- A hard tyre for the small wheels that press a crawler's rubber track on the ground. Two sit on each wheel, one either side of the track's lugs.
- Datum: the drum's flange face, on the wheel's axis.
- Drum: 72 mm across up to 15 mm from the datum. Then a barb of 72.6 mm, 1 mm long, which tapers to 71 mm at 18 mm. The flange is 78 mm across.
- Track: its inner face runs 45 mm from the axis. The lugs' sides are 5 mm beyond the datum, on the flange's side.
- Nearest fixed plate: 25.5 mm from the datum.
- Load: up to 0.9 kN on one tyre, half the vehicle's weight, at about 190 rpm.
- Wet grit; worn tyres are replaced by hand.
- 120 a year.

Replacement by hand suggests a snap fit, which needs a material that stretches and springs back. Acetal does, takes up little water and wears well on rubber. At 120 a year it is turned from tube, without a mould.

The bore is 71.9 mm, a 0.1 mm grip on the drum. To pass the barb it stretches 0.7 mm, or 1%. Cold, that is too stiff for hands: some 24 MPa in a section of 160 mm² is a hoop pull of 4 kN, which presses on the barb with 2π times as much, 24 kN, and at a friction of 0.2 needs a push of 5 kN. So a new tyre is first heated through in boiling water. A rise of 80 K, at 0.00011 per K, widens the bore by 0.6 mm, and gloved hands push the softened ring over the last 0.1 mm before it cools. The barb's back is square, so a worn tyre is sawn nearly through and split off. The grip runs for 14.8 mm of the drum's 15, so the tyre drops in behind the barb with 0.2 mm to spare. Beyond that a 73 mm counterbore clears the barb.

The track's face fixes the outside at 90 mm, which leaves a wall of 9 mm. The tyre is 18 mm wide and ends flush with the drum, well clear of the fixed plate. Its outer edges have 1.5 mm chamfers, and a 0.5 mm chamfer leads the bore over the barb.

The model, in CadQuery:

```python
"""Road tyre."""

import cadquery as cq

LEAD_IN = 0.5
ROAD_R = 45
SPOOL_D = 72
TYRE_W = 18
BARB_D = 72.6
BARB_W = 3
TYRE_GRIP = 0.1

bore, step = SPOOL_D - TYRE_GRIP, TYRE_W - BARB_W - 0.2
recess = BARB_D + 0.4
tyre = (
    cq.Workplane("XZ")
    .polyline([
        (bore / 2, 0),
        (ROAD_R, 0),
        (ROAD_R, TYRE_W),
        (recess / 2, TYRE_W),
        (recess / 2, step),
        (bore / 2, step),
    ])
    .close()
    .revolve(360, (0, 0), (0, 1))
)
tyre = tyre.edges("%CIRCLE").edges(cq.selectors.RadiusNthSelector(-1)).chamfer(1.5)
tyre = tyre.faces("<Z").edges(cq.selectors.RadiusNthSelector(0)).chamfer(LEAD_IN)

result = tyre
```
